The wrist of a palletizing arm is a fork that swings on the forearm's tip. One pin joins them; 300 a year.

From the middle of the tip:

- The tip is aluminium, with a bore 42 H7 between milled faces at ±66 mm. Its rim is 64 mm from the axis and can be drilled.
- A taper bearing, 40 × 68 × 19, sits in each fork arm, with its outer end at ±109 mm. Covers close the arms just beyond.
- A loose sleeve, 24 long with a 40 mm bore, stands between each bearing and the tip's face. Preload must run through the sleeves into the tip.
- The pin turns with the forearm and must not wander endwise.
- It goes in and out from either side with the fork in place.
- Crash load: up to 45 kN on one bearing.

To pass through from either side, the pin can have no head, so it is the same at both ends: 42 mm in the tip and 40 mm under the bearings.

The step lies at 65.5 mm, half a millimetre inside the tip's face. Each sleeve therefore bears on the tip and never on the pin, and the preload closes through sleeve and tip. A 2 mm cone leads from one diameter to the other.

Bending is worst at that step: 45 kN × 34 mm = 1.53 kN m, or 243 MPa at 40 mm. That calls for hardened 42CrMo4. The pin is turned, and its seats are ground.

A groove round the middle, 12 wide and 37 across, takes the point of an M10 set screw from the tip's rim. The screw holds the pin endwise and from turning. Because the groove runs all round, the pin needs no lining up, and any burr from the screw stays below the fitted surface.

CAD program (FreeCAD, mm):

```python
"""Wrist pin."""

import FreeCAD as App
import Part
from FreeCAD import Vector

TIGHT = 0.01
SLIP = 0.03
PIN_BEARING = (40, 68, 19)  # 32008
CAP_SPIGOT = 10
SHIM = 1

TIP_HALF = 66
WRIST_PIN = 42
FORK_FACES = (71, 120)


def section(*corners):
    """Corners (diameter, height) or (diameter, height, chamfer) of a turned piece, as points (radius, 0, height)."""
    points = [Vector(c[0] / 2, 0, c[1]) for c in corners]
    ends = []
    for k, (corner, here) in enumerate(zip(corners, points)):
        if corner[2:]:
            for other in (points[k - 1], points[(k + 1) % len(points)]):
                ends.append(here + (other - here).normalize() * corner[2])
        else:
            ends.append(here)
    return ends


def spin(corners):
    """A section, turned about z."""
    face = Part.Face(Part.makePolygon(corners + corners[:1]))
    return face.revolve(Vector(0, 0, 0), Vector(0, 0, 1), 360)


WRIST_PIN_HALF, WRIST_PIN_GROOVE = FORK_FACES[1] - CAP_SPIGOT - SHIM, (37, 12)  # the groove takes the set screw
WRIST_PIN_STEP = TIP_HALF - 0.5
WRIST_PIN_END = [(WRIST_PIN_GROOVE[0], WRIST_PIN_GROOVE[1] / 2), (WRIST_PIN - SLIP, WRIST_PIN_GROOVE[1] / 2), (WRIST_PIN - SLIP, WRIST_PIN_STEP - 2), (PIN_BEARING[0] + TIGHT, WRIST_PIN_STEP),
                 (PIN_BEARING[0] + TIGHT, WRIST_PIN_HALF, 1), (0, WRIST_PIN_HALF)]
WRIST_PIN_SECTION = section(*[(d, -z, *chamfer) for d, z, *chamfer in reversed(WRIST_PIN_END)], *WRIST_PIN_END)

result = spin(WRIST_PIN_SECTION)
Part.show(result)
```
